- Carries the wet cloth under the rear of a cleaning robot and presses it on the floor by weight alone. The owner pulls it off by hand to wash the cloth.
- Datum: body centre, floor z = 0, front −y; mm.
- Cloth: 3 thick, radius 149, from y 53 back. Seven tape pairs hold it, each 64 x 10 and 2 thick when joined, at (±32.5, 59), (±97.5, 59), (±62, 101.5), (0, 132).
- Water drips from x ±32 and ±96, y 69.
- Robot's underside: z 10; a water rail comes down to z 8.2 for |x| < 99, y 66.4 to 78.6.
- Four slots in the underside, 3 x 9, with their outer edges at x ±59, y 85 and 118. Each has a ledge along that edge, top at z 22.
- Must follow the floor 1 down and 3 up, and ride over carpet edges.
- Wheels end at y 33. A cover under the robot, down to z 8, ends at y 43.
- 60,000 a year.

To press evenly, the plate must lie on the whole cloth and be free to move. The tapes are 2 mm thick, so I sink them 2 mm into the underside and back each seat with another 2 mm above.

The plate itself is 2 mm thick, z 3 to 5, with ribs and a rim up to z 7. That leaves the 3 mm of rise. No rib crosses the water rail, which would otherwise be hit first. Four 5 mm holes pass the drips.

Four hooks spring over the ledges. Their barbs stand 1 mm above them when the plate is on the floor, so it can sink that far. A 45° ramp under each barb lets go when pulled. Each barb has a window below it, so the mould needs no slides.

The hooks are 8.6 mm wide in the 9 mm slots, and the front tape seats' backing ends at y 65.4, 1 mm ahead of the water rail. It still laps the plate by 1.1 mm behind the seats. With their draft, the hooks have 0.25 mm of play each way. The floor's drag slides the plate back by that much, and when the robot turns, the plate twists: 0.25 mm at the hooks, x 59, is 0.4 mm at the rail's ends, x 99, which the 1 mm gap takes. Hooks 8 mm wide would give 0.55 mm, or 0.9 mm at the rail's ends. A backing as wide behind the seats as before them, to y 65.9, would then catch under the rail after 1.2 mm of the 3 mm rise.

Ahead of the cloth a ramp rises from z 1.2 to 5 and lifts the plate over carpet edges. PC-ABS suits the springy hooks and the damp.

The model, in build123d:

```python
"""Mop plate. It floats on its hooks and lies on the whole cloth, as the tapes are sunk into it. A ramp runs before the cloth's leading edge."""

from build123d import *

WALL, DRAFT, RIB_DRAFT = 2, 1, 0.6
CATCH = 22  # height of the ledges' tops, over which the hooks catch


def both(*points):
    """All points on the right, then their mirror images on the left."""
    return [(side * x, y) for side in (1, -1) for x, y in points]


DRIP_Y = 69
DRIP_PITCH = 64
DRIPS = [((k - 1.5) * DRIP_PITCH, DRIP_Y) for k in range(4)]
MOP_R, MOP_FRONT, MOP_NOSE, CLOTH = 150, 52, 7, 3
MOP_TOP, MOP_RIBS, MOP_SINK = CLOTH + WALL, CLOTH + 2 * WALL, 1
MOP_HOOKS = [(59, 85, 0), (-59, 85, 180), (59, 118, 0), (-59, 118, 180)]
TAPE, MOP_TAPES = (64, 10, 1), both((32.5, 59), (97.5, 59), (62, 101.5)) + [(0, 132)]  # four of them line the cloth's leading edge


def rect(x0, x1, y0, y1, r=0):
    with BuildSketch() as s:
        with Locations(((x0 + x1) / 2, (y0 + y1) / 2)):
            RectangleRounded(abs(x1 - x0), abs(y1 - y0), r) if r else Rectangle(abs(x1 - x0), abs(y1 - y0))
    return s.sketch


def grown(box, by):
    return box[0] - by, box[1] + by, box[2] - by, box[3] + by


def discs(d, *points):
    with BuildSketch() as s:
        with Locations(*(points or [(0, 0)])):
            Circle(d / 2)
    return s.sketch


def outline(*points):
    """A polygon; a third number rounds that corner."""
    if sum(a[0] * b[1] - b[0] * a[1] for a, b in zip(points, points[1:] + points[:1])) < 0:
        points = points[::-1]
    with BuildSketch() as s:
        Polygon(*[p[:2] for p in points], align=None)
        for x, y, r in (p for p in points if len(p) == 3):
            fillet(s.vertices().sort_by_distance((x, y, 0))[0], r)
    return s.sketch


def pair(sketch):
    return sketch + sketch.mirror(Plane.YZ)


def in_front(y):
    return rect(-200, 200, -200, y)


def drafted(sketch, z0, z1, angle=DRAFT, on=Plane.XY):
    """Extrudes a sketch from z0, where its sizes hold, to z1. It tapers by the angle on the way, or flares if that is negative."""
    solids = []
    for face in sketch.faces():
        solid = Solid.extrude(Pos(0, 0, z0) * face, (0, 0, z1 - z0))
        if angle:
            sides = [f for f in solid.faces() if abs(f.normal_at().Z) < 1e-6]
            solid = solid.draft(sides, Plane((0, 0, z0), z_dir=(0, 0, z1 - z0)), angle)
        solids.append(on.location * solid)
    return solids


def pad(*sizes, **more):
    add(drafted(*sizes, **more))


def cut(solids):
    add(solids, mode=Mode.SUBTRACT)


def pocket(*sizes, **more):
    cut(drafted(*sizes, **more))


def trim(*sizes, **more):
    add(drafted(*sizes, **more), mode=Mode.INTERSECT)


def turned(*profile, at=((0, 0),), on=Plane.XY):
    """Revolves a profile of (radius, z) about z, with a copy at each point."""
    solid = Solid.revolve(Plane.XZ * outline(*profile).face(), 360, Axis.Z)
    return [on.location * Pos(x, y) * solid for x, y in at]


def rod(d, z0, z1, *points, on=Plane.XY):
    return drafted(discs(d, *points), z0, z1, 0, on)


SIDE = Plane.YZ  # sketch in y and z, extrude along x


def across(*profile, half=200):
    """A profile of (y, z) extruded across the robot."""
    return drafted(outline(*profile), -half, half, 0, SIDE)


def spots(places):
    return [Pos(x, y) * Rot(0, 0, turn) for x, y, turn in places]


def each(places, solids):
    return [place * solid for place in places for solid in solids]


def hooks(places, root, catch=CATCH, closer=0):
    """Hooks that rise from a plate's top at root. They hold by a 45 degree ramp, 0.8 deep, and let go at a pull of about 4 N each.
    Each barb stands over a window, so the mould needs no slide."""
    with BuildPart() as hook:
        pad(outline((-1.85, root - 1), (-0.22, root - 1), (0, catch - 0.24), (0.95, catch + 0.71), (0.93, catch + 1.2), (-0.5, catch + 3.7), (-1.5, catch + 3.7)), -5, 5, 0, Plane.XZ)
        trim(rect(-5, 5, -4.3, 4.3), root - 1, catch + 5, RIB_DRAFT)  # close in the 9 mm slots, so that the plate hardly twists
    at = [spot * Pos(closer, 0) for spot in spots(places)]
    cut(each(at, drafted(rect(-0.22, 1.8, -4.6, 4.6), root, root - 3, 0)))
    add(each(at, hook.solids()))


def tape_seats(more):
    w, h, t = TAPE
    strips = [rect(*grown((x - w / 2, x + w / 2, y - h / 2, y + h / 2), more)) for x, y in MOP_TAPES]
    y = MOP_TAPES[0][1]
    return (rect(-MOP_R, MOP_R, y - h / 2 - more, y + h / 2 + more) & discs(2 * (MOP_R - 2.6 + more))) + strips


nose = across((MOP_FRONT - MOP_NOSE, MOP_TOP), (MOP_FRONT, 1.2), (MOP_FRONT + 0.7, 1.2), (MOP_FRONT + 0.75, MOP_TOP), (MOP_FRONT - 3.5, MOP_TOP), (MOP_FRONT - 5.5, MOP_TOP + 1.2), (MOP_FRONT - MOP_NOSE, MOP_TOP + 1.2))[0]
ribs = rect(-MOP_R, MOP_R, 100.7, 102.3) + rect(-0.8, 0.8, 138, MOP_R) + pair(rect(28.1, 29.7, 81, 126) + rect(101.2, 102.8, 65, 102))
backing = tape_seats(1.9) - rect(-MOP_R, MOP_R, 65.4, 66)  # the front seats' backing ends 1 ahead of the water rail
with BuildPart() as p:
    add([nose, *drafted(rect(-MOP_R, MOP_R, MOP_FRONT, MOP_R + 1), MOP_TOP, CLOTH, 0)])
    add(turned((0, 0), (MOP_R - 0.4, 0), (MOP_R, MOP_TOP), (MOP_R - 0.2, MOP_RIBS), (0, MOP_RIBS)), mode=Mode.INTERSECT)
    pad(((ribs & discs(2 * MOP_R - 3)) + (discs(2 * MOP_R - 1.4) - discs(2 * MOP_R - 4.6)) + backing) - in_front(MOP_FRONT), MOP_TOP, MOP_RIBS, 0)
    pocket(tape_seats(0.3), CLOTH, CLOTH + 2 * TAPE[2], 0)
    cut(rod(5, CLOTH, MOP_TOP + 1, *DRIPS))
    hooks(MOP_HOOKS, MOP_TOP, CATCH + MOP_SINK, closer=0.1)  # they slide on their catches with 0.3 of play

result = p.part
```
